The dosing head of a field robot is an upright back plate with a needle slide, motor and long spring behind it. It needs a side wall left and right, 84 mm apart, that guards these parts but leaves the rear open for hands and hoses.

Datum: the lowest fixing point, a tapped M4 hole in the middle of the back plate's 8 mm edge. Two more holes lie 250 and 500 mm above it. The spring's axis is 60 mm behind the hole line.

The head can coast sideways into a 30 mm rubber buffer when power fails. It strikes your wall 225 mm up and 14 mm behind the hole line, with about 1.35 kN.

The head speeds across at 1.5 m/s, so weight counts. Rain and herbicide splash it. 60 a year, one shape for both sides.

A light wall that can take a blow suggests aluminium plate: 6061-T6, 8 mm thick, laser cut and drilled; left bare, it stands the splash.

The buffer lands mostly beyond the back plate, so the wall bends there. From the plate's rear face to the buffer's centre is 10 mm: 1.35 kN × 10 mm = 13.5 N·m. On a strip only as wide as the buffer, 30 × 8² / 6 = 320 mm³, that is 42 MPa, far below the alloy's yield.

The wall is 545 mm tall, from 25 mm below the lowest screw to 20 above the highest, and 78 deep. Its front edge is flush with the back plate and its rear edge passes the spring's axis by 14 mm. Three plain 4.5 mm holes and no countersinks let the same piece serve on either side.

CAD program (CadQuery, mm):

```python
"""Head cheek, the dosing head's side wall. X runs across the head, Y to its front, Z up.
The wall's middle plane is x = 0; the lowest fixing hole, the brief's datum, lies at y = -44, z = 635."""

import cadquery as cq

CLEAR = {3: 3.4, 4: 4.5, 5: 5.5, 6: 6.6, 8: 9, 10: 11, 12: 13.5, 14: 15.5, 16: 17.5, 20: 21}
HEAD_T = 8
HEAD_Y = -40
HEAD_DEPTH = 78
HEAD_Z = (610, 1155)
CHEEK_SCREWS_Z = (635, 885, 1135)

screw_holes = (
    cq.Workplane("YZ", origin=(-HEAD_T / 2, 0, 0))
    .pushPoints([(HEAD_Y - HEAD_T / 2, z) for z in CHEEK_SCREWS_Z])
    .circle(CLEAR[4] / 2)
    .extrude(HEAD_T)
)

result = (
    cq.Workplane("XY", origin=(-HEAD_T / 2, HEAD_Y - HEAD_DEPTH, HEAD_Z[0]))
    .box(HEAD_T, HEAD_DEPTH, HEAD_Z[1] - HEAD_Z[0], centered=False)
    .edges("|X")
    .fillet(6)
    .cut(screw_holes)
)
```
